Design the seal for the side covers of a robot's forearm. There are two covers per robot, so 800 seals a year. A belt runs behind each, across the joint plane and up to 14 mm from the long axis, and coolant must stay out (IP67).

Origin at the wrist axis, x toward the elbow, in mm:
- Cover outline: a nose of radius 43 about (−3, 0), widening to a height of ±52 at x = 128, then parallel to a square end at x = 236.6 with 6 mm corners.
- Cover rim about 3.7 wide; the forearm's wall is 6.
- M3 edge screws at (−41.5, 0), (33, ±41), (126, ±47.5) and (218, ±47.5).
- M4 screws on 9 mm posts inside the rim at (84, ±20.5), with their heads outside the cover.
- Faces close to 0.4 apart.
- The same part must fit the left and right sides.

A narrow rim leaves little room, so the sealing band is 4 mm wide: just over the cover's 3.7 mm and within the 6 mm wall. Eyes 8 mm in diameter carry it round the seven M3 screws.

The two post screws enter from outside, so their holes need a seal at the joint too. Each post has its own 8 mm eye, on a 6 mm wide tongue that runs out to the nearer long edge. The middle stays open for the belt between the tongues, and the eyes cannot get lost during fitting.

The holes for the seven M3 screws are 3.4 mm. That would be 0.6 mm too small for the M4 post screws: as they turn, their threads could drag and tear the rubber just where the eyes must seal. The two post holes are therefore 4.5 mm, which still leaves 1.75 mm of rubber all round in the 8 mm eyes.

The outline is symmetrical about its long axis, so one part serves both sides. It is cut from 0.5 mm NBR sheet and squeezed to 0.4 mm.

CAD program (build123d, mm):

```python
"""Fork gasket."""

import math
from build123d import *

GASKET_SHEET, GASKET = 0.5, 0.4  # as cut, and squeezed by a fifth
CLEARANCE = {3: 3.4, 4: 4.5, 5: 5.5, 6: 6.6, 8: 9, 10: 11}
FOREARM_HIGH = 52
FORK_END = 237
NOSE_R = 43
NOSE_X = -3
TAPER_X = 128


def polar(r, angle):
    return r * math.cos(math.radians(angle)), r * math.sin(math.radians(angle))


FORK_SPOTS = [(-41.5, 0), *((x, s * z) for x, z in ((33, 41), (126, 47.5), (218, 47.5)) for s in (-1, 1))]
FORK_POSTS = [(84, -20.5), (84, 20.5)]


def outline(circles, inset=0.0):
    """The taut line round circles (x, y, radius), anticlockwise; a negative radius is a hollow."""
    round_ = [(Vector(x, y), r - inset) for x, y, r in circles]
    runs = []
    for (p, r), (q, s) in zip(round_, round_[1:] + round_[:1]):
        way = q - p
        out = Vector(polar(1, math.degrees(math.atan2(way.Y, way.X) + math.asin((r - s) / way.length)) - 90))
        runs.append((p + out * r, q + out * s))
    return Wire([e for (a, b), (c, _) in zip(runs, runs[1:] + runs[:1]) for e in (Edge.make_line(a, b), Edge.make_tangent_arc(b, b - a, c))])


def fork_outline(end, corner=6, nose=NOSE_X):
    """The forearm from the side: a round nose that grows to its full height."""
    bend = FOREARM_HIGH - 2
    return [(nose, 0, NOSE_R), (TAPER_X, -2, bend), (end - corner, corner - FOREARM_HIGH, corner), (end - corner, FOREARM_HIGH - corner, corner), (TAPER_X, 2, bend)]


circles = fork_outline(FORK_END - GASKET)
land = 4
spots = FORK_SPOTS
size, post_size = 3, 4  # M3 round the edge, M4 in the posts
posts = [((x, z), (x - 6, z * 2.2)) for x, z in FORK_POSTS]
window = None

with BuildPart() as seal:
    with BuildSketch():
        add(Face(outline(window or circles, 0 if window else land)))
        with Locations(*spots, *(p for p, _ in posts)):
            Circle(size + 1, mode=Mode.SUBTRACT)
        for post, root in posts:
            add(Face(outline([(*post, 3), (*root, 3)])), mode=Mode.SUBTRACT)
    opening = extrude(amount=GASKET_SHEET, mode=Mode.PRIVATE)
    with BuildSketch():
        add(Face(outline(circles)))
        with Locations(*spots):
            Circle(CLEARANCE[size] / 2, mode=Mode.SUBTRACT)
        with Locations(*(p for p, _ in posts)):
            Circle(CLEARANCE[post_size] / 2, mode=Mode.SUBTRACT)
    extrude(amount=GASKET_SHEET)
    add(opening, mode=Mode.SUBTRACT)

result = seal.part
```
